Two identical nuts clamp a vacuum cup's threaded sleeve in a robot's frame, one above the plate and one below. Turning them sets the cup's height.

- Thread: M14 x 1 on a steel sleeve. Both nuts and the plate share 16.6 mm of full thread.
- Plate: 3 to 7 mm thick, with a hole of 14.2 to 14.5 mm.
- Clamping force: up to 3 kN.
- The upper nut is put on from above, over a 10 mm round fitting.
- Cups stand close together: nothing may reach beyond a 25 mm circle.
- Each nut may weigh 1.5 g.
- Tool: an ordinary open spanner.
- We need 10,000 a year for use in dry indoor air.

A thread this size leaves little metal in the nut, yet brass would still weigh about 3 g. Aluminium 6061-T6 weighs 1 g, and the nut doesn't slide in service, so aluminium it is, nickel plated.

The height is 4 mm. Two nuts and a 7 mm plate take 15 of the 16.6 mm. Less its chamfers, each nut has 3.4 mm of thread, with roughly 100 mm² in shear, so 3 kN gives about 30 MPa.

I cut slugs from 17 mm hexagon bar, which gives the spanner flats without milling. They are faced, chamfered on both sides and tapped through. The corners reach 19.6 mm. The bearing ring, from 14.6 to 17 mm, covers the largest hole and presses on the plate with 50 MPa. With both ends chamfered alike, the nut fits either way up.

The part in build123d (millimetres):

```python
"""Nut."""

import math
from build123d import *

lead_in = 0.3
mount_d = 14
nut_af, nut_h = 17, 4
hex_chamfer_angle = 30
UP = (Align.CENTER, Align.CENTER, Align.MIN)


def rim(builder, d, z):
    """The round edge of diameter d at height z."""
    return [e for e in builder.edges().filter_by(GeomType.CIRCLE) if abs(2 * e.radius - d) < 1e-4 and abs(e.arc_center.Z - z) < 1e-4]


def add_round(d, low, high, mode=Mode.ADD):
    """A cylinder on the axis between two heights."""
    with Locations((0, 0, low)):
        Cylinder(d / 2, high - low, align=UP, mode=mode)


def cut_round(d, low, high):
    add_round(d, low, high, Mode.SUBTRACT)


def hex_corner(af):
    """The radius of a hexagon's corners, and how far its chamfer drops there."""
    r = af / math.sqrt(3)
    return r, (r - af / 2) * math.tan(math.radians(hex_chamfer_angle))


def hexagon(af, low, high):
    """A hexagon, chamfered at both ends, with a flat toward -y."""
    r, drop = hex_corner(af)
    with BuildPart() as bar:
        with BuildSketch(Plane.XY.offset(low)):
            RegularPolygon(af / 2, 6, major_radius=False)
        extrude(amount=high - low)
        with BuildSketch(Plane.XZ):
            Polygon((0, low), (af / 2, low), (2 * r - af / 2, low + 2 * drop), (2 * r - af / 2, high - 2 * drop), (af / 2, high), (0, high), align=None)
        revolve(axis=Axis.Z, mode=Mode.INTERSECT)
    return bar.part


with BuildPart() as nut:
    add(hexagon(nut_af, 0, nut_h))
    cut_round(mount_d, 0, nut_h)
    chamfer(rim(nut, mount_d, 0) + rim(nut, mount_d, nut_h), lead_in)

result = nut.part
```
